- Start button in the front of a toy robot's crest. Datum: x from the head's middle, y to the rear, z from the floor.
- Window: 9.8 wide, 10.8 high, centred at z = 394, in a wall from y = −36.6 to −34.
- Behind that wall the crest's half width is 6.4 mm at z = 389 and 8.2 mm at z = 395.
- A circuit board faces it at y = −22. Its switch, at z = 394, has a 3.5 mm high body and a knob ending at y = −27. It clicks after 0.25 mm, at 0.6 N.
- Return spring: 5 mm outside, 4.4 inside, 14 mm long as fitted, resting on the switch's body. It gives about 0.2 N at the click.
- A rubber tip, 3.6 mm across and 2 mm high, with a 2 mm stem 2 mm long, touches the switch.
- The robot tips at 1 N, so nothing may rub. A hard thump must not crush the switch.
- Stroke 1.5 mm; 100,000 a year.

With 0.8 N already spent on spring and switch, the button must slide freely. It is 9.4 × 10.4 mm, with 0.2 mm of play all round, and stands 4.4 mm proud so that a small finger finds it. I mould it in blue ABS, which needs no paint.

A flange behind the wall keeps it in. The crest narrows downward, and a flange 14.4 mm wide fits only in its upper part, from z = 395 to 400.5. That alone is too high: the spring pushes at z = 394, 1 mm below such a flange's edge, and would lean the button out at its foot, by up to about 7°, so that it rubs in the window. So the flange narrows from z = 396 and goes on down both sides to z = 392, 2 mm below the spring's axis. It is 11.6 mm wide there, where the crest's half width is still 7.3 mm.

The button is hollow with 1.5 mm walls, and the spring bears on its roof at y = −39.5. A plunger, 3.8 mm at its end, goes down the middle of the spring and guides it. It ends at y = −29.85, with a 1.8 mm hole that grips the rubber tip's stem. The tip then moves 0.85 mm before it touches the switch, clicks it at 1.1 mm, and gives for the last 0.4. For the stem alone the hole could be 4 mm deep, but then the plunger's solid root, 4 mm thick, would leave a sink mark in the unpainted face, which is 1.5 mm thick. So the hole runs on to y = −39.5, with 0.25° of draft to free its long core pin; that leaves 1.1 mm of wall round it at the root. This is still three quarters of the face's thickness, where 60% is usual, and may leave a faint ring, so the face gets a fine matt texture in the mould, which hides it.

Two posts from the flange meet the board after 1.5 mm, but alone they would not keep the thump off the switch. Both stand at z = 397.5, 3.5 mm above the plunger, so a thump on the button's middle would tip it about them until it binds in the window, and squeeze the rubber tip by about 0.7 mm, not 0.4. So the lower wall has a third stop, 5 mm wide and 1.3 mm thick at its root, from z = 388.9 to 390.2, which also ends at y = −23.5. The plunger lies between the three, and the tip gives no more than its 0.4 mm. The third stop passes 0.9 mm under the switch's body, which is 6 mm square.

The model, in FreeCAD:

```python
"""Head button."""

import math
import FreeCAD as App
import Part
from FreeCAD import Vector

WALL = 2
RIB = 1.4
PIN_DRAFT = 0.6  # degrees, on bosses, ribs and bores
CREST_Y = -36
BUTTON_Z, BUTTON_W, BUTTON_H, BUTTON_Y, BUTTON_TRAVEL = 394, 9.4, 10.4, -41, 1.5
HEAD_BOARD_Y = -22
TACT_H = 5
TACT_TRAVEL = 0.25
BUTTON_WALL = 1.5
PAD_D, PAD_H, PAD_STEM, PAD_SQUEEZE = 3.6, 2, 2, 0.4  # a rubber tip takes the stroke that is left after the click
PLUNGER_Y = HEAD_BOARD_Y - TACT_H - BUTTON_TRAVEL + TACT_TRAVEL + PAD_SQUEEZE - PAD_H


def loop(w, h, r, y):
    """A rounded rectangle about the button's axis, w along X and h along Z."""
    c = r * (1 - math.sqrt(0.5))
    arcs = []
    for sx, sz in ((1, -1), (1, 1), (-1, 1), (-1, -1)):
        arc = [Vector(sx * (w / 2 - i), y, BUTTON_Z + sz * (h / 2 - j)) for i, j in ((r, 0), (c, c), (0, r))]
        arcs.append(arc if sx * sz < 0 else arc[::-1])
    edges = []
    for this, following in zip(arcs, arcs[1:] + arcs[:1]):
        edges.append(Part.Arc(*this).toShape())
        edges.append(Part.LineSegment(this[-1], following[0]).toShape())
    return Part.Wire(edges)


def prism(w, h, r, y0, y1, draft=PIN_DRAFT):
    """A rounded rectangle at y0, extruded to y1 and narrowing by the draft."""
    by = abs(y1 - y0) * math.tan(math.radians(draft))
    end = loop(w - 2 * by, h - 2 * by, max(r - by, 0.2), y1)
    return Part.makeLoft([loop(w, h, r, y0), end], True, True)


def post(x, z, root, tip, d, draft=PIN_DRAFT):
    """A round boss, or the core pin of a hole: d across at its tip, and wider toward its root."""
    length = abs(tip - root)
    return Part.makeCone(d / 2 + length * math.tan(math.radians(draft)), d / 2, length,
                         Vector(x, root, z), Vector(0, tip - root, 0))


def button_hollow():
    return prism(BUTTON_W - 2 * BUTTON_WALL, BUTTON_H - 2 * BUTTON_WALL, 0.2,
                 CREST_Y + WALL + RIB, BUTTON_Y + BUTTON_WALL)


wall = CREST_Y + WALL
stop_y = HEAD_BOARD_Y - BUTTON_TRAVEL

button = prism(BUTTON_W, BUTTON_H, 1, wall + RIB, BUTTON_Y)
button = button.makeChamfer(0.6, [e for e in button.Edges if e.CenterOfMass.y < BUTTON_Y + 0.01])

# behind the crest; reaches below the spring's axis
outline = [(-5.8, -2), (5.8, -2), (7.2, 2), (7.2, 6.5), (-7.2, 6.5), (-7.2, 2), (-5.8, -2)]
flange = Part.Face(Part.makePolygon([Vector(x, wall, BUTTON_Z + z) for x, z in outline])).extrude(Vector(0, RIB, 0))
for z, r in ((BUTTON_Z - 2, 0.5), (BUTTON_Z + 6.5, 1)):
    flange = flange.makeFillet(r, [e for e in flange.Edges
                                   if abs(e.CenterOfMass.z - z) < 0.01 and e.BoundBox.YLength > RIB / 2])

stops = [post(s * 5.9, BUTTON_Z + 3.5, wall + RIB, stop_y, 2) for s in (-1, 1)]  # stops on the board

# the third stop, under the switch
by = (stop_y - wall - RIB) * math.tan(math.radians(PIN_DRAFT))
z0, z1 = BUTTON_Z - 5.1, BUTTON_Z - 3.8
stops.append(Part.makeWedge(-2.5, wall + RIB, z0, z0 + by, -2.5 + by,
                            2.5, stop_y, z1, z1 - by, 2.5 - by))

button = button.multiFuse([flange] + stops).removeSplitter()
button = button.cut(button_hollow())
button = button.fuse(post(0, BUTTON_Z, BUTTON_Y + 1, PLUNGER_Y, PAD_D + 0.2))
button = button.cut(post(0, BUTTON_Z, PLUNGER_Y, BUTTON_Y + BUTTON_WALL, PAD_STEM - 0.28, 0.25))  # 1.8 at its mouth; cores the plunger's root

result = button
Part.show(result)
```
